A small camera looks out through an arched recess in the front of a delivery robot's lidar pedestal, and needs a cover that it can see through but that hides it from passers-by. From the sill upward, the recess is 72 mm wide and 50 mm high, with upper corners of 30 mm radius, and 8 mm deep. It has no ledge at the sill line: it runs on down, open, to the robot's shell, which lies 4.5 mm lower at the back wall. The opening in its back wall is 66 mm wide and runs from 9 to 47 mm above the sill. The lens sits 28 mm above the sill, about 10 mm behind that wall's face. Expect rain, cleaning cloths and knocks from bags. One goes into each of 60 robots a year.

Knocks rule out glass, so I choose smoked polycarbonate, 2 mm thick: dark from outside, clear enough for the camera behind it. Gritty cleaning cloths would scratch bare polycarbonate and blur the picture, so the sheet is bought with a UV-stable hard coat on its outer face; the back stays bare for the adhesive. The pane would fit either way round, so the coated face wears a marked film until the pane is bonded in. A flat pane distorts least and needs only its outline cut from sheet.

The outline follows the recess with 0.4 mm of gap at the sides and top. It is 71.2 mm wide and 49.6 mm high, with upper corners of 29.6 mm radius and a straight lower edge on the sill line. It goes in from the front, and the recess centres it from side to side. Nothing carries its lower edge: left alone, it could slide down 4.5 mm and leave the top 1.9 mm of the opening uncovered. So it is pushed up against a 0.4 mm shim under the arch and taped there until the adhesive has set. Shim and tape then come off.

Against the back wall it laps the opening by 2.6 mm at the sides and top and by 9 mm below. That lap is the bonding land, so the pane needs no screws or holes. At 2 mm thick it stays 6 mm behind the pedestal's front, where a passing bag is less likely to catch it.

The model, in CadQuery:

```python
"""Porch window: the pane in the pedestal's arched recess.

z is the height above the floor, with the sill line at 634; the pane's bare back lies on y = 0 and its hard-coated front faces -Y.
"""

import cadquery as cq

PORCH_W = 72
PORCH_TOP = 684


def porch(y, grow, low):
    """The arch in the pedestal's front."""
    height = PORCH_TOP + grow - low
    arch = (
        cq.Sketch()
        .push([(0, low + height / 2)])
        .rect(PORCH_W + 2 * grow, height)
        .reset()
        .vertices(">Y")
        .fillet(30 + grow)
        .reset()
    )
    return cq.Workplane("XZ", origin=(0, y, 0)).placeSketch(arch)


PORCH_SILL = 634


def make_porch_window():
    return porch(0, -0.4, PORCH_SILL).extrude(2)


result = make_porch_window()
```
